- Task: hold a gearmotor square to a flat plate on the side of a slider.
- All positions are from the output shaft's axis.
- Gearbox: 37 mm across, its centre 7 mm off the axis, away from the carriage. A 12 mm boss stands 6 mm high on the axis. Six M3 threads, 6 mm deep, lie on a 31 mm circle round the gearbox centre, two of them straight above and below that centre.
- Plate: 38.1 mm square, with 4.1 mm holes at the corners of a 26.94 mm square. Its 6-32 screws come from the far side.
- The boss must not touch the plate.
- Towards the carriage, stay within 19 mm of the axis.
- Torque: 0.6 N m running, 1.8 N m in a brief stall.
- Dry indoor use; 500 a year.

The motor's screw heads need room between gearbox and plate, so this is a 3 mm base with four corner posts, 4 mm high. M3 pan heads, 2.4 mm tall, sit on the base and clear the plate by 1.6 mm. The total of 7 mm also keeps the 6 mm boss 1 mm short of the plate.

It is milled from 6061-T6, posts up, then drilled and tapped. A 12.1 mm bore locates on the boss with 0.05 mm a side.

Four of the six M3 positions are used. The 6-32 threads run through post and base, a full 7 mm. Each post is 6.6 mm square, which leaves about 1.5 mm beside the thread.

One edge bows out 25.5 mm from the axis to cover the gearbox. The opposite edge stops at 18.75 mm, inside the limit. Three further M3 clearance holes are spare.

The model, in CadQuery:

```python
"""Motor mount."""

import cadquery as cq
from math import cos, radians, sin, sqrt

PITCH = 19.05
CORNER_CIRCLE = 38.1
CORNER_SQUARE = CORNER_CIRCLE / sqrt(2)
NEIGHBOUR = 2 * PITCH - CORNER_SQUARE  # two spare holes lie half of this off the axis, towards the carriage
SCREW_D = 3.5
SIDE = 38.1
WALL = 2.3
INSIDE = SIDE - 2 * WALL
GEARBOX_D = 37
OFFSET = 7
MOTOR_CIRCLE = 31
BOSS_HOLE = 12.1
M3_CLEAR = 3.4
MOTOR_PLATE_T, POST_H, MOTOR_CROWN = 3, 4, 2
LUG_W = 6.6
CORNER_R = 1
SIGNS = (-1, 1)


def four(width, height):
    return [(i * width / 2, j * height / 2) for i in SIGNS for j in SIGNS]


PAIR = [s * CORNER_SQUARE / 2 for s in SIGNS]
CORNERS = four(CORNER_SQUARE, CORNER_SQUARE)
MOTOR_HOLES = [(x - OFFSET, y) for x, y in four(MOTOR_CIRCLE * cos(radians(30)), MOTOR_CIRCLE * sin(radians(30)))]
SPARE_HOLES = [(NEIGHBOUR / 2, v) for v in PAIR] + [(INSIDE / 2 - MOTOR_CROWN, 0)]


def motor_plate():
    low_left, top_left, low_right, top_right = four(INSIDE, INSIDE)
    bulge = OFFSET + (GEARBOX_D - INSIDE) / 2
    return (
        cq.Workplane("XY")
        .moveTo(*low_left)
        .threePointArc((-INSIDE / 2 - bulge, 0), top_left)
        .lineTo(*top_right)
        .threePointArc((INSIDE / 2 + MOTOR_CROWN, 0), low_right)
        .close()
        .extrude(MOTOR_PLATE_T)
        .edges("|Z")
        .fillet(CORNER_R)
    )


def corner_posts():
    return (
        cq.Workplane("XY")
        .pushPoints(four(INSIDE - LUG_W, INSIDE - LUG_W))
        .rect(LUG_W, LUG_W)
        .extrude(MOTOR_PLATE_T + POST_H)
        .edges("|Z")
        .fillet(CORNER_R)
    )


result = (
    motor_plate()
    .union(corner_posts())
    .copyWorkplane(cq.Workplane("XY", origin=(0, 0, MOTOR_PLATE_T + POST_H)))
    .pushPoints([(0, 0)])
    .hole(BOSS_HOLE)
    .pushPoints(MOTOR_HOLES + SPARE_HOLES)
    .hole(M3_CLEAR)
    .pushPoints(CORNERS)
    .hole(SCREW_D)
)
```
